This is the hinge shaft of a prosthetic knee. From its middle, the titanium knee head grips it out to 19 mm on each side in a 12 mm bore, and an M5 set screw at the middle must stop it turning or sliding in the head. Two drawn-cup needle bearings without inner rings, for a 12 mm shaft, run on it from 21 to 35 mm on each side. One end also has to locate an 8.44 mm magnet holder, sunk 3 mm, for an angle sensor. The damper loads the head with up to 9.8 kN, and the knee swings through some 65° at each of about 4,000 strides a day, and up to 135° in sitting or kneeling. Damp can reach it. Yearly need: 2,000.

Because the needles run directly on the shaft, its surface is the raceway. That settles the material: 100Cr6, turned, hardened to 60 HRC and ground to 11.99 mm. A 3 µm chrome layer keeps off rust.

Each bearing takes 4.9 kN, 28 mm from the middle. If the head spreads its load evenly, the middle sees 4.9 kN × 18.5 mm = 91 N·m. At the set screw's flat that makes about 580 MPa, which smooth steel of this hardness carries easily. But the flat ends close to the greatest moment. Sharp inner corners there can raise the stress about threefold, to some 1,700 MPa, and start a crack in steel this hard. So both corners have a radius of 0.8 mm. It holds the rise to about 1.7 times, or some 1,000 MPa at the damper's full load, about half of what this steel yields at. It also leaves 4.4 mm of flat for the screw's 3.5 mm point.

The shaft is 70 mm long, so it ends flush with the bearings. The flat is 6 mm long with its end radii and 0.8 mm deep, wide enough for the M5 screw's point. One end has an 8.5 mm recess, 3 mm deep, for the magnet holder, and 1.7 mm of wall remains round it. Small tapers at both ends lead the shaft past the needles.

CAD program (FreeCAD, mm):

```python
"""Axle."""

import FreeCAD as App
import Part
from FreeCAD import Vector

AXLE_HALF = 35
AXLE_FLAT = 5.2
AXLE_FLAT_R = 0.8  # at both ends of the flat, where a sharp corner could start a crack
AXLE = ((0, -AXLE_HALF), (5.6, -AXLE_HALF), (5.995, 0.6 - AXLE_HALF), (5.995, AXLE_HALF - 0.6), (5.6, AXLE_HALF), (4.25, AXLE_HALF),
        (4.25, AXLE_HALF - 3), (0, AXLE_HALF - 3))


def half_section(points):
    """The section of a turned piece."""
    return Part.Face(Part.makePolygon([Vector(x, 0, z) for x, z in points + points[:1]]))


axle = half_section(AXLE).revolve(Vector(0, 0, 0), Vector(0, 0, 1), 360)

flat = Part.makeBox(10, 20, 6, Vector(AXLE_FLAT, -10, -3))
corners = [e for e in flat.Edges
           if abs(e.CenterOfMass.x - AXLE_FLAT) < 1e-6 and abs(e.CenterOfMass.y) < 1e-6]
flat = flat.makeFillet(AXLE_FLAT_R, corners)
axle = axle.cut(flat)

result = axle.removeSplitter()
Part.show(result)
```
